Two caps close the ends of a food cart's turning hood, and staff lift the loaded cart by them, with 60 N up on each; 3,000 a year. With the hood's axis and the outer face of its end as datum, that face is flat to 71 mm radius and falls back 6 mm at 86 mm, and with the hood shut it ends 55 mm below the axis; it is 3 mm thick, with a 10.2 mm centre bore that continues 4 mm into a pivot disc, and two shoulder screws, 4 mm in diameter with 6 mm shoulders and 7 mm heads, stand 12.5 mm above and below the axis and seat on that disc. The cap turns 95° with the hood, past a fixed tub whose end lies 16 mm behind the face and whose deck is 57.5 mm below the axis; when shut it should hide the gap there, and the cart's length leaves 13 mm outward.

Hands and eyes both meet this piece, so it is a smooth dome, 172 mm across, moulded in ABS with a 2 mm wall and painted. It stands 13 mm out from the hood.

A hollow 9.8 mm pilot goes through the hood's bore and 3 mm into the disc, and guides the cap into place. The screws then centre it, as their shoulders have 0.1 mm of play in the 4.1 mm holes and the pilot about 0.3 mm. Two bosses rest on the hood with 3 mm floors. With the hood's own 3 mm they fill the 6 mm shoulders, so the same screws hold cap and hood. Lifting presses each hole with 60 / (2 x 4 x 3) = 2.5 MPa. Six radial ribs stiffen the dome and stop 0.6 mm short of the hood.

The rim clears the hood's shoulder by about 1 mm. Below deck height a chin reaches 6.5 mm further in, which covers the gap and still passes the tub with 5.5 mm. The chin's ends lean 5°, so the mould can shut on that step without rubbing.

The model, in build123d:

```python
"""End cap. Z is the hood's axis, outward from the middle of the cart, so the hood's outer face lies at z = 238; Y points up with the hood shut."""

import math
from functools import cache
from build123d import *

AXIS_Z = 158
HOOD_WALL = 3
HOOD_END = 238
DRAFT = 1
SHUT_OFF = 5  # lean of a step in a mould's parting
CAP_X, CAP_R, CAP_DOME_R, CAP_EDGE_R, CAP_RIM_X, CAP_CHIN_X = 251, 86, 360, 5, 234, 227.5
BOLT_PITCH = 25
CAP_WALL = 2
PILOT_D = 10
BOLT_SHOULDER = 6
BOLT_HOLE = 4.1
BOLT_WELL = 7.4
TUB_TOP = 98
WALL = 2.5
DECK_Z = TUB_TOP + WALL
EAR_IN = HOOD_END - HOOD_WALL
BOLT_SEAT = EAR_IN + BOLT_SHOULDER
FOOT_Y = DECK_Z - AXIS_Z
BOTH, FAR = (1, -1), 400


def tan(angle):
    return math.tan(math.radians(angle))


def only(builder):
    """The one solid of a finished piece."""
    solids = builder.part.solids()
    assert len(solids) == 1 and solids[0].is_valid, f"{len(solids)} solids"
    return Part() + solids[0]


def boss(diameter, root, tip, draft=0.6):
    """A drafted round boss along Z, of that diameter at its tip."""
    wide = diameter / 2 + abs(tip - root) * tan(draft)
    return Solid.make_cone(wide, diameter / 2, abs(tip - root), Plane((0, 0, root), z_dir=(0, 0, tip - root)))


def drafted(outline, root, tip, draft=DRAFT):
    """An outline, symmetric about X, that stands on z = root and narrows toward z = tip."""
    with BuildPart() as prism:
        extrude(outline, amount=abs(tip - root), taper=draft)
    return Location((0, 0, root), (180 * (tip < root), 0, 0)) * prism.part


def fin(length, thickness, root, tip, draft=0.6):
    """A drafted rib along X, standing along Z, of that thickness at its tip."""
    more = 2 * abs(tip - root) * tan(draft)
    with BuildSketch() as foot:
        Rectangle(length + more, thickness + more)
    return drafted(foot.sketch, root, tip, draft)


@cache
def cap_body(inset):
    with BuildPart() as body:
        with BuildSketch(Plane.XY.offset(CAP_CHIN_X)):
            Circle(CAP_R - inset)
        extrude(amount=CAP_X + 1 - CAP_CHIN_X, taper=2)
        with Locations(Location((0, 0, CAP_X - CAP_DOME_R), (90, 0, 0))):
            Sphere(CAP_DOME_R - inset, mode=Mode.INTERSECT)
        fillet(body.faces().filter_by(GeomType.SPHERE)[0].edges(), CAP_EDGE_R - inset)
    return body.part


def cap_wells():
    with BuildPart() as wells:
        with Locations(*[(0, s * BOLT_PITCH / 2) for s in BOTH]):
            add(boss(BOLT_WELL, CAP_X + 1, BOLT_SEAT))
    return wells.part


def cap_relief():
    """The rim stands off the hood; its chin reaches in to the tub, and narrows toward its tip."""
    low = CAP_CHIN_X - 1
    with BuildPart() as relief:
        with BuildSketch(Plane.YZ):
            Polygon((FOOT_Y - (CAP_RIM_X - low) * tan(SHUT_OFF), low), (FAR, low), (FAR, CAP_RIM_X), (FOOT_Y, CAP_RIM_X), align=None)
        extrude(amount=FAR, both=True)
    return relief.part


with BuildPart() as hub:  # bosses, pilot and ribs
    with Locations(*[(0, s * BOLT_PITCH / 2) for s in BOTH]):
        add(boss(BOLT_WELL + 3.2, CAP_X, HOOD_END))
    add(boss(PILOT_D - 0.2, CAP_X, EAR_IN - 3))
    with PolarLocations(41, 6, 30):
        add(fin(74, 1.1, CAP_X, HOOD_END + 0.6))
    add(boss(PILOT_D - 3, EAR_IN - 4, CAP_X + 1), mode=Mode.SUBTRACT)
with BuildPart() as hollow:
    add(cap_body(CAP_WALL))
    add(cap_relief())
    add(hub.part, mode=Mode.SUBTRACT)
with BuildPart() as cap:
    add(cap_body(0))
    add(hollow.part, mode=Mode.SUBTRACT)
    add(cap_wells(), mode=Mode.SUBTRACT)
    with Locations(*[(0, s * BOLT_PITCH / 2, CAP_X) for s in BOTH]):
        Cylinder(BOLT_HOLE / 2, 40, mode=Mode.SUBTRACT)

result = only(cap)
```
